- Holds the upright servo that pans a desktop solar tracker.
- Datum: the servo's output axis, x toward the rear.
- Servo: body 22.8 x 12.2 mm, centred at x -5.3, hanging below this part. Its ears lie on top, with 2.2 mm holes for M2 at x -19.2 and 8.6.
- The servo is lowered in from above with its lead attached. The lead's root, three 1.1 mm wires side by side, sticks out of the body's rear end at y 0.
- Underneath: four M3 posts, 4.7 mm across flats, at (-6.2, ±15.3) and (15.7, ±4.1).
- A turning bracket passes 14.5 mm above the top face.
- Loads: 0.18 N m about the axis at stall; 0.036 N m of overturning moment from the head.
- Dry use, indoors and out; 1,000 a year.

The servo sets this plate's shape. A 23.3 x 12.7 mm window leaves 0.25 mm round the body, so the body drops in but can't twist far. A notch in the rear edge, 4.4 mm wide and 1.5 mm deep, lets the lead's root through.

That notch runs into the rear ear's hole, where a thread would be broken open. The rear hole is therefore a plain 2.4 mm for a bolt and nut. The front hole is tapped M2 and has five turns of thread in 2 mm of sheet. At stall the two screws, 27.8 mm apart, see 0.18 / 0.0278 = 6.5 N each.

The plate is laser-cut aluminium and only the front hole needs a second operation. Four 3.4 mm holes fit the posts. The 48 x 39 mm outline is clipped at its corners, and two spare 3.4 mm holes sit beside the window.

CAD program (FreeCAD, mm):

```python
"""Upper plate."""

import FreeCAD as App
import Part
from FreeCAD import Vector

SIDES = (1, -1)
T = 2  # all aluminium plates
M2, M3 = 2, 3
CLEAR = {M2: 2.4, M3: 3.4}
SERVO_L = 22.8
SERVO_W = 12.2
SERVO_AXIS = 6.1  # from the nearer end
SERVO_MID = SERVO_AXIS - SERVO_L / 2
EAR_PITCH = 27.8
EAR_HOLES = [SERVO_MID + s * EAR_PITCH / 2 for s in SIDES]
REAR_EAR, FRONT_EAR = EAR_HOLES
SERVO_PLAY = 0.25  # each side, in a window
LEAD_NOTCH_W, LEAD_NOTCH_DEEP = 4.4, 1.5  # in line with the lead's root, and open to the rear ear's bolt hole
POSTS = [(x, s * y) for x, y in ((-6.2, 15.3), (15.7, 4.1)) for s in SIDES]
DECK_OUTLINE = [(-27.5, 12.5, 1.5), (-25.5, 15, 1.5), (-13, 17.3, 2), (-10.5, 19.5, 1.5), (1, 19.5, 1.5), (8, 13, 1.5), (8.5, 9.5, 1.5), (20.5, 9.5, 2)]
SPARE_HOLES = [(-16, s * 12.2) for s in SIDES]


def outline(corners):
    """A plate through corners (x, y, radius)."""
    points = [Vector(x, y, 0) for x, y, _ in corners]
    solid = Part.Face(Part.makePolygon(points + points[:1])).extrude(Vector(0, 0, T))
    for x, y, radius in corners:
        if radius:
            middle = Vector(x, y, T / 2)
            edges = [e for e in solid.Edges if e.CenterOfMass.distanceToPoint(middle) < 1e-4]
            solid = solid.makeFillet(radius, edges)
    return solid


def about_x(half):
    return half + [(x, -y, r) for x, y, r in reversed(half)]


def window(x, length, width, radius):
    """A cutter with rounded corners, centred on (x, 0)."""
    x0, x1 = x - length / 2, x + length / 2
    y = width / 2
    return outline([(x0, -y, radius), (x1, -y, radius), (x1, y, radius), (x0, y, radius)])


def hole(x, y, diameter):
    return Part.makeCylinder(diameter / 2, T, Vector(x, y, 0))


plate = outline(about_x(DECK_OUTLINE))
# window for a 22.8 x 12.2 micro servo
plate = plate.cut(window(SERVO_MID, SERVO_L + 2 * SERVO_PLAY, SERVO_W + 2 * SERVO_PLAY, 0.5))
plate = plate.cut(window(SERVO_AXIS + SERVO_PLAY, 2 * LEAD_NOTCH_DEEP, LEAD_NOTCH_W, 0.5))
for x, y in POSTS + SPARE_HOLES:
    plate = plate.cut(hole(x, y, CLEAR[M3]))
plate = plate.cut(hole(REAR_EAR, 0, CLEAR[M2]))
plate = plate.cut(hole(FRONT_EAR, 0, M2))

result = plate.removeSplitter()
Part.show(result)
```
